Please join a small servo motor to the last gear of a robot wrist. Heights count from the gear's rear face toward the motor.

- Gear: a recess 41 mm across and 2.4 deep, with an O-ring of 1.5 mm cord at its edge. Its wave generator fills the depths from 2.6 to 12.4 mm and sits on the motor's shaft. The cup's floor is at 14 mm.
- Motor: pilot 30 mm across and 2.5 high, shaft 20 mm long from the flange. Two M4 screws come from the motor's side on a 46 mm circle, at 45° and 225°.
- Two M3 screws from the gear's side, on a 48 mm circle at 135° and 315°, hold the unit together on the bench.
- Four M3 screws on the same circle, at 0°, 90°, 180° and 270°, pass on into the wrist. The unit slides into its 55 mm bore.

The gear's reaction is 16 N m at peak. The two seats that centre gear and motor must be in line with each other within 0.02 mm. We build 1,500 a year.

The motor's shaft length fixes the thickness. At 7 mm the shaft ends 13 mm deep in the gear: past the wave generator, which ends at 12.4, and 1 mm short of the cup's floor. A plate 1 mm thicker would leave the end of the hub empty.

Two diameters do the centring, a 40.98 mm spigot in the gear and a 30.02 mm bore for the motor's pilot. Both are turned in one chucking from 6061-T6, which keeps them in line within 0.02 mm. That doesn't hold for shaft and gear themselves: each fit has 0.02 mm of play across, which can set them a further 0.01 + 0.01 = 0.02 mm out of line at the drawn sizes, and the tolerances add to that. The spigot is 1.2 mm long and squeezes the O-ring from 1.5 to 1.2 mm. The outside is 54.8 mm, loose in the wrist's bore, so it doesn't fight the spigot.

The motor's M4 and the bench screws' M3 threads are tapped in the plate; the four through screws get 3.4 mm holes. At about 2.2 kN each, these four grip 4 × 2.2 × 0.15 × 24 = 32 N m, twice the peak.

CAD program (build123d, mm):

```python
"""Motor adapter."""

import math
from collections import namedtuple
from build123d import *

LEAD_IN = 0.5
SLIP = 0.02
UNREAMED = 0.5  # a blind hole is drilled so much deeper than it is reamed
PITCH = {3: 0.5, 4: 0.7, 5: 0.8, 8: 1.25, 16: 1}
CLEARANCE = {3: 3.4, 4: 4.5, 5: 5.5, 8: 9}
ADAPTER_THICK = 7
Motor = namedtuple("Motor", "watts torque amps frame circle screw screws pilot flange stack brake encoder shaft reach sockets")  # brake in N m; sockets at the side or in the tail
MOTORS = {"J1": Motor(400, 1.27, 2.8, 60, 70, 4, 4, 50, 7, 68, 0, 22, 14, 28, "side"),
          "J2": Motor(400, 1.27, 2.8, 60, 70, 4, 4, 50, 7, 68, 1.3, 22, 14, 28, "tail"),
          "J3": Motor(150, 0.48, 1.4, 40, 46, 4, 2, 30, 5, 70, 0.5, 20, 8, 26, "tail"),
          "J4": Motor(50, 0.16, 0.6, 40, 46, 4, 2, 30, 5, 38, 0, 20, 8, 25, "side"),
          "J5": Motor(50, 0.16, 0.6, 40, 46, 4, 2, 30, 5, 38, 0.3, 20, 8, 20, "tail"),
          "J6": Motor(50, 0.16, 0.6, 40, 46, 4, 2, 30, 5, 38, 0, 20, 8, 20, "tail")}
MOTOR_SCREWS_AT = 135
Bearing = namedtuple("Bearing", "number bore outside width")
B684 = Bearing(684, 4, 9, 4)
B688 = Bearing(688, 8, 16, 5)
Cup = namedtuple("Cup", "size outside flange circle screws screw body reach output disc bolts teeth hub front rear grams")
Bolts = namedtuple("Bolts", "circle count start d length grade washers")  # a ring of screws in a cup gear's output
J5_BOLTS, J6_BOLTS = Bolts(18, 7, -90, 3, 10, "12.9", True), Bolts(14, 7, 90, 3, 8, "12.9", False)
CUP_14 = Cup(14, 55, 7, 48, 8, 3, 41, 16, 32, 8, (J5_BOLTS, J6_BOLTS), 5.5, 4.5, B688, B684, (135, 52, 38))
SPIGOT = 1.2


def polar(r, angle):
    return r * math.cos(math.radians(angle)), r * math.sin(math.radians(angle))


def bolt_circle(d, count, start=0):
    return [polar(d / 2, start + 360 * k / count) for k in range(count)]


def arcs(circles, inset=0):
    """Start, middle and end of each arc of an outline that runs anticlockwise round circles (u, v, r); hollow arcs have a negative r."""
    normals = [math.degrees(math.atan2(b[1] - a[1], b[0] - a[0]) - math.acos((a[2] - b[2]) / math.dist(a[:2], b[:2])))
               for a, b in zip(circles, circles[1:] + circles[:1])]
    found = []
    for (u, v, r), enter, leave in zip(circles, normals[-1:] + normals, normals):
        sweep = (leave - enter) % 360 if r > 0 else -((enter - leave) % 360)
        found.append([Vector(u, v) + Vector(polar(r - inset, enter + sweep * k / 2)) for k in range(3)])
    return found


def outline(circles, inset=0):
    bends = arcs(circles, inset)
    return Wire([edge for a, b in zip(bends, bends[1:] + bends[:1]) for edge in (Edge.make_three_point_arc(*a), Edge.make_line(a[2], b[0]))])


def corners(*points):
    """The circles that round the corners (u, v, r) of an anticlockwise polygon."""
    circles = []
    for before, (u, v, r), after in zip(points[-1:] + points, points, points[1:] + points[:1]):
        a, b = (Vector(before[:2]) - Vector(u, v)).normalized(), (Vector(after[:2]) - Vector(u, v)).normalized()
        centre = Vector(u, v) + (a + b) * (r / abs(a.cross(b).Z))
        circles.append((centre.X, centre.Y, math.copysign(r, b.cross(a).Z)))
    return circles


def oblong(u0, u1, v0, v1, r):
    return corners((u0, v0, r), (u1, v0, r), (u1, v1, r), (u0, v1, r))


def plate(width, length, r):
    return oblong(-width / 2, width / 2, -length / 2, length / 2, r)


def slab(circles, levels, plane=Plane.XY, low=0, high=0):
    """A loft of one outline through levels (height, inset), its end edges rounded by low and high."""
    body = Solid.make_loft([Pos(0, 0, height) * outline(circles, inset) for height, inset in levels], ruled=True)
    for radius, end in ((low, 0), (high, -1)):
        if radius:
            body = body.fillet(radius, body.faces().sort_by(Axis.Z)[end].edges())
    return plane * body


def prism(circles, start, end, plane=Plane.XY, inset=0, edge=0):
    return slab(circles, [(min(start, end), inset), (max(start, end), inset)], plane, edge, edge)


def turned(profile, plane=Plane.XY):
    """A half section (r, z) revolved about the plane's normal."""
    return plane * Solid.revolve(Face(Wire.make_polygon([(r, 0, z) for r, z in profile])), 360, Axis.Z)


def up(z, x=0, y=0):
    return Plane((x, y, z), (1, 0, 0), (0, 0, 1))


def swung(plane, angle, at=(0, 0)):
    return Plane(plane.location * Pos(*at) * Rot(0, 0, angle))


Pocket = namedtuple("Pocket", "what plane shape height band", defaults=(0,))  # the plane is its floor; band: how far in from the wall the metal reaches
Boss = namedtuple("Boss", "what plane shape height spread")  # the plane is the floor round it; spread: how far out the metal reaches
Bore = namedtuple("Bore", "what plane d depth cored fit", defaults=(0, False))  # fit: H7, with a lead-in
Groove = namedtuple("Groove", "what plane r start end width depth")
Teeth = namedtuple("Teeth", "what plane r count tooth length")
Holes = namedtuple("Holes", "what plane kind places d depth through", defaults=(False,))  # kind: drill, tap, ream or sink


def hole_profile(holes):
    r, depth, point = holes.d / 2, holes.depth, math.tan(math.radians(31))
    if holes.through or holes.kind == "sink":
        return [(0, 0), (r, 0), (r, -depth), (0, -depth)]
    if holes.kind == "drill":
        return [(0, 0), (r, 0), (r, -depth), (0, -depth - r * point)]
    core, below = (r - PITCH[holes.d] / 2, 3 * PITCH[holes.d]) if holes.kind == "tap" else (r - 0.1, UNREAMED)
    return [(0, 0), (r, 0), (r, -depth), (core, -depth), (core, -depth - below), (0, -depth - below - core * point)]


def tooth_gap(teeth):
    """The circles of one groove on +x: its root, a rounded tip, two corners in the air, and the other tip."""
    r, tooth = teeth.r, teeth.tooth
    across = tooth.groove / 2 + tooth.flare + tooth.tip
    along = math.sqrt((r - 0.9 * tooth.tip) ** 2 - across ** 2)
    right = [(along, -across, -tooth.tip), (along + 2.5 * tooth.tip, -across - tooth.tip / 2, tooth.tip)]
    return [(r - tooth.depth + tooth.groove / 2, 0, tooth.groove / 2), *right, *[(u, -v, radius) for u, v, radius in right[::-1]]]


def removed(cut):
    """The metal that a feature takes away."""
    if isinstance(cut, Holes):
        return [turned(hole_profile(cut), swung(cut.plane, 0, at)) for at in cut.places]
    if isinstance(cut, Bore):
        r, lead = cut.d / 2, LEAD_IN * cut.fit
        return [turned([(0, 0), *[(r + lead, 0)] * cut.fit, (r, -lead), (r, -cut.depth), (0, -cut.depth)], cut.plane)]
    if isinstance(cut, Teeth):
        return [prism(tooth_gap(cut), 0, -cut.length, swung(cut.plane, 360 * k / cut.count)) for k in range(cut.count)]
    if isinstance(cut, Boss):
        r = cut.shape[0][2]
        return [turned([(r, 0), (r + cut.spread, 0), (r + cut.spread, cut.height), (r, cut.height)], cut.plane)]
    if isinstance(cut, Groove):
        with BuildSketch() as slot:
            SlotArc(Edge.make_circle(cut.r, start_angle=cut.start, end_angle=cut.end), cut.width)
        return [cut.plane * Solid.extrude(slot.face(), (0, 0, -cut.depth))]
    shape, height = (cut.shape, cut.height) if isinstance(cut, Pocket) else (plate(cut.width, cut.length, 1), 6)
    return [prism(shape, 0, height, cut.plane)]


def machined(blank, cuts):
    with BuildPart() as piece:
        add(blank)
        for cut in cuts:
            add(removed(cut), mode=Mode.SUBTRACT)
    return piece.part


Round = namedtuple("Round", "outside inside cuts mouth flare", defaults=((), (), LEAD_IN, 0))  # outside, inside: heights and diameters in turn, from below; flare: radius of the upper mouth


def contour(steps, outward, end=LEAD_IN):
    """The points (r, z) of a stepped shaft (outward 1) or bore (-1), each edge that stands out chamfered."""
    heights, radii, points = steps[::2], [d / 2 for d in steps[1::2]], []
    for k, r in enumerate(radii):
        for z, beside, way in ((heights[k], k - 1, 1), (heights[k + 1], k + 1, -1)):
            rise = outward * (r - radii[beside]) if 0 <= beside < len(radii) else None
            size = round(min(end if rise is None else min(LEAD_IN, 0.4 * rise), 0.3 * (heights[k + 1] - heights[k])), 1)
            points += [(r - outward * size, z), (r, z + way * size)][::way] if size > 0 else [(r, z)]
    return points


def half_section(piece):
    bore = contour(piece.inside, -1, piece.mouth) if piece.inside else [(0, piece.outside[0]), (0, piece.outside[-1])]
    if piece.flare:
        r, top = piece.inside[-2] / 2, piece.inside[-1]
        bore[-2:] = [(r, top - piece.flare), (r + piece.flare, top)]
    return contour(piece.outside, 1, min(LEAD_IN, piece.mouth)), bore


def revolved(profile):
    with BuildPart() as piece:
        with BuildSketch(Plane.XZ):
            Polygon(*profile, align=None)
        revolve(axis=Axis.Z)
    return piece.part


def gear_holes(gear, z, depth, places=None):
    return Holes("gear screws", up(z), "drill", places or bolt_circle(gear.circle, getattr(gear, "screws", 12)), CLEARANCE[gear.screw], depth, True)


J6_THROUGH, J6_BENCH = bolt_circle(CUP_14.circle, 4), bolt_circle(CUP_14.circle, 2, MOTOR_SCREWS_AT)  # screws into the wrist, and those that hold gear and adapter together
MOTOR_ADAPTER = Round((-SPIGOT, CUP_14.body - SLIP, 0, CUP_14.outside - 0.2, ADAPTER_THICK),
                      (-SPIGOT, MOTORS["J6"].pilot + SLIP, ADAPTER_THICK),
                      [gear_holes(CUP_14, ADAPTER_THICK, ADAPTER_THICK, J6_THROUGH),
                       Holes("bench screws", up(ADAPTER_THICK), "tap", J6_BENCH, 3, ADAPTER_THICK, True),
                       Holes("motor screws", up(ADAPTER_THICK), "tap", bolt_circle(MOTORS["J6"].circle, 2, -MOTOR_SCREWS_AT), 4, ADAPTER_THICK, True)])
piece = MOTOR_ADAPTER

outside, inside = half_section(piece)

result = machined(revolved(outside + inside[::-1]), piece.cuts)
```
